Design the plate that joins a robot's column to its slewing ring, 60 a year. From the slew axis: the ring's turning rim is 412 mm across, with sixteen M10 screws from below on a 384 mm circle. The fixed inner ring's screws, on 285 mm in 18 mm counterbores, must stay reachable from above. The column's foot is 530 mm square with 40 mm corner radii and a tongue out to 315 mm. It takes M16 screws at (0 and ±150, ±232) and (±232, ±75), and 12 mm dowels at (−75, −232) and (75, 232). A stop lug hangs underneath, reaching out to 400 mm, and a two-part sheet skirt surrounds everything. A 10 mm zeroing pin drops through at 320 mm. The joint carries 4.8 kN m of overturning at rest and 3,150 N m of slewing torque.

The plate has to be flat and well centred on two faces, so I laser-cut a 20 mm S235 disc and mill the seats after the lug is welded on. Below, a 412.4 mm recess, 2 mm deep, centres the ring. Above, a 724 mm face, 1 mm deep, takes the whole foot, whose corners reach 716 mm.

That leaves 17 mm for the ring's M10 threads and 19 mm for the M16, more than one diameter each. All go right through, so they are easy to tap.

The 310 mm bore clears the inner ring's counterbores, which reach 303 mm. The outside is 820 mm: the lug ends 10 mm inside it, and the skirt wraps round the rim on eight radial M6 screws. Four 8.5 mm holes near the rim hold the plate on the machine's table.

The part in CadQuery (millimetres):

```python
"""Turntable."""

import math
import cadquery as cq

PITCH = {2.5: 0.45, 3: 0.5, 4: 0.7, 5: 0.8, 6: 1, 8: 1.25, 10: 1.5, 12: 1.75, 16: 2}  # ISO metric coarse
TOOLING_D = 8.5  # holes by which large plates are screwed to the machine's table
REGISTER = 2  # depth of the seat that centres the slewing ring
SLEW_DATUM_AT, SLEW_DATUM_D = (0, 320), 10  # a pin drops through turntable and deck when the slew is at zero
RING_RIM = 412
OUTER_SEAT = RING_RIM + 0.4
RING_SCREWS = 16
OUTER_CIRCLE = 384
TABLE_D, TABLE_T, TABLE_TOOLING = 820, 20, 385
TABLE_BORE = 310  # it leaves the inner ring's screws open, which are reached through the column's foot
FOOT_SEAT_D, FOOT_SEAT = 724, 1  # milled for the foot flange
SKIRT_SCREWS, SKIRT_SCREW_STEP = 4, 56  # in each half
FOOT_SCREW_AT = [(x, y) for x in (-150, 0, 150) for y in (-232, 232)] + [(x, y) for x in (-232, 232) for y in (-75, 75)]
FOOT_DOWEL_AT = [(-75, -232), (75, 232)]


def polar(r, degrees):
    return r * math.cos(math.radians(degrees)), r * math.sin(math.radians(degrees))


def circle(d, count, start=0):
    """Places on a bolt circle."""
    return [polar(d / 2, start + 360 * k / count) for k in range(count)]


def radial(r, degrees, z):
    return cq.Plane(origin=(*polar(r, degrees), z), xDir=(0, 0, 1), normal=(*polar(1, degrees), 0))


def tapped(body, places, d, depth):
    """Blind threads, with the core drilled three pitches deeper."""
    for place in places:
        body = body.cut(cq.Workplane(place).circle(d / 2).extrude(-depth))
        body = body.cut(cq.Workplane(place).circle(core(d) / 2).extrude(-(depth + 3 * PITCH[d])))
    return body


def core(d, pitch=None):
    return math.ceil((d - (pitch or PITCH[d])) * 10 - 1e-6) / 10


OUTER_SCREW_AT = circle(OUTER_CIRCLE, RING_SCREWS, 180 / RING_SCREWS)
SKIRT_HOLE_ANGLES = [SKIRT_SCREW_STEP * (k - (SKIRT_SCREWS - 1) / 2) for k in range(SKIRT_SCREWS)]  # from the middle of a half
SKIRT_HALVES = (90, 270)
SKIRT_ANGLES = [middle + a for middle in SKIRT_HALVES for a in SKIRT_HOLE_ANGLES]
SKIRT_THREAD = 12
TABLE_TOOLING_AT = circle(2 * TABLE_TOOLING, 4, 45)

table = (
    cq.Workplane("XY")
    .circle(TABLE_D / 2)
    .circle(TABLE_BORE / 2)
    .extrude(TABLE_T)
    .cut(cq.Workplane("XY").circle(OUTER_SEAT / 2).extrude(REGISTER))  # seat of the slewing ring
)
table = (
    table.faces(">Z")
    .workplane(origin=(0, 0, TABLE_T))
    .pushPoints([(0, 0)])
    .hole(FOOT_SEAT_D, FOOT_SEAT)
    .pushPoints(OUTER_SCREW_AT)
    .hole(10)
    .pushPoints(FOOT_SCREW_AT)
    .hole(16)
    .pushPoints(FOOT_DOWEL_AT)
    .hole(12)
    .pushPoints([SLEW_DATUM_AT])
    .hole(SLEW_DATUM_D)
    .pushPoints(TABLE_TOOLING_AT)
    .hole(TOOLING_D)
)
table = tapped(table, [radial(TABLE_D / 2, a, TABLE_T / 2) for a in SKIRT_ANGLES], 6, SKIRT_THREAD)

result = table
```
